- The frame by which an operator steers a hanging sack clamp, and which holds up its valve panel.
- Datum: the top of the clamp's body, which is 350 mm wide.
- The frame stands upright in front of the body, 285 mm from the axis on which the clamp turns.
- Valve panel: 200 mm wide, its folded top edge resting on the frame with its underside 118.5 mm above the datum.
- Stays: flat bars 6 × 30 mm along the body's outer sides, centred 90 mm below the datum.
- A separate 25 mm grip tube runs from side to side, 26 mm below the datum.
- Load: pushes of 200 N; gloved hands, hard knocks.
- 300 a year.

One tube bent to an upside-down U meets all three neighbours without a joint of its own. It is mild steel, 25 mm across with 2 mm wall, and everything is welded to it.

The legs stand 375 mm apart between centres. Their inner edges are then in line with the body's sides, so straight flat stays run right up to them. Both bends have a 70 mm radius. They leave 235 mm of straight tube on top, enough for the 200 mm panel, and the grip joins the legs 62 mm below the bends, on straight tube. The legs end 110 mm below the datum, just under the stays.

Strength is ample. If the stays alone held the frame, 200 N at its top would bend each leg with 20 N m, or about 25 MPa.

The part in CadQuery (millimetres):

```python
"""Handle. z is up, and the top of the clamp's body is at z = -530; the frame's own plane is y = 0."""

import cadquery as cq

BODY_WIDE = 350
HANDLE_D = 25
HANDLE_WALL = 2
HANDLE_TOP = -424
HANDLE_LOW = -640
HANDLE_R = 70
HANDLE_X = (BODY_WIDE + HANDLE_D) / 2


path = (
    cq.Workplane("XZ")
    .moveTo(-HANDLE_X, HANDLE_LOW)
    .lineTo(-HANDLE_X, HANDLE_TOP - HANDLE_R)
    .tangentArcPoint((HANDLE_R, HANDLE_R))
    .lineTo(HANDLE_X - HANDLE_R, HANDLE_TOP)
    .tangentArcPoint((HANDLE_R, -HANDLE_R))
    .lineTo(HANDLE_X, HANDLE_LOW)
    .wire()
)

handle = (
    cq.Workplane("XY", origin=(-HANDLE_X, 0, HANDLE_LOW))
    .circle(HANDLE_D / 2)
    .circle(HANDLE_D / 2 - HANDLE_WALL)
    .sweep(path)
)

result = handle
```
